When a vehicle carries a log splitter, the machine's weight must pass from its beam into a 60 mm square steel tube that crosses underneath. The beam offers a flat flange, 132 mm wide and 404 mm long, with holes for M12 bolts 52 mm to each side of its centreline, at 19, 151, 283 and 385 mm from the front end. The tube's centre crosses at 334 mm, and it reaches past both edges of the flange. Road shocks bring 3,000 N, up or down, and rock the long beam about the tube. The bolts' nuts and 24 mm washers sit below. Salt and spray reach everything. One per machine, 3,000 a year.

The rocking calls for a long, stiff foot more than for strength. The tube crosses midway between the bolts at 283 and 385 mm, so those four take most of the 3,000 N, about 750 N each. Rocking adds to that and loads the front four too, but an M12 bolt carries many times as much. I match the flange's 404 mm so that all eight are used, and bend 6 mm S355 into a channel with its sides down.

It is 156 mm wide. With an inside bend radius of 8 mm, the flat then runs 64 mm out from the centre, exactly far enough for the washers. The sides reach 27 mm below the web to stiffen it along the beam.

Both sides are notched 61 mm wide at the crossing, so the tube lies against the web and can be welded along the notches. The nearest bolts are 21 mm from the tube's faces, which leaves 9 mm beside each washer. Laser cutting, two bends, welding and powder coat complete it.

The part in CadQuery (millimetres):

```python
"""Hitch channel, web up.

The origin is at mid-length on the web's underside, so the front end is at y = -202.
FLANGE_Y, HITCH_Y and HITCH_BOLT_YS are places along the beam, where the flange's front end is at 445.
"""

import cadquery as cq

PLATE = 6
FLANGE_Y = 445
FLANGE_L = 404
HITCH_BOLT_X = 52
HITCH_BOLT_YS = (464, 596, 728, 830)
CHANNEL_W, NOTCH_X = 156, 61
BEND_R, LEG = 8, 19
HITCH_Y = 779
HITCH = 60
CLEAR = {4: 4.5, 6: 6.6, 8: 9, 10: 11, 12: 13.5}


def rounded_bar(width, height, radius):
    """A bar along y, standing on the channel's lower edge, its top edges rounded."""
    return (
        cq.Workplane("XY", origin=(0, 0, -BEND_R - LEG))
        .box(width, FLANGE_L, height, centered=(True, True, False))
        .edges("|Y and >Z")
        .fillet(radius)
    )


HITCH_HOLES = [(x, y - FLANGE_Y - FLANGE_L / 2) for x in (-HITCH_BOLT_X, HITCH_BOLT_X) for y in HITCH_BOLT_YS]

channel = rounded_bar(CHANNEL_W, LEG + BEND_R + PLATE, BEND_R + PLATE).cut(
    rounded_bar(CHANNEL_W - 2 * PLATE, LEG + BEND_R, BEND_R)
)

notches = (
    cq.Workplane("XY", origin=(0, HITCH_Y - FLANGE_Y - FLANGE_L / 2, 0))
    .rarray(2 * NOTCH_X + HITCH, 1, 2, 1)
    .box(HITCH, HITCH + 1, HITCH)
)

result = (
    channel.cut(notches)
    .copyWorkplane(cq.Workplane("XY", origin=(0, 0, PLATE)))
    .pushPoints(HITCH_HOLES)
    .hole(CLEAR[12])
)
```
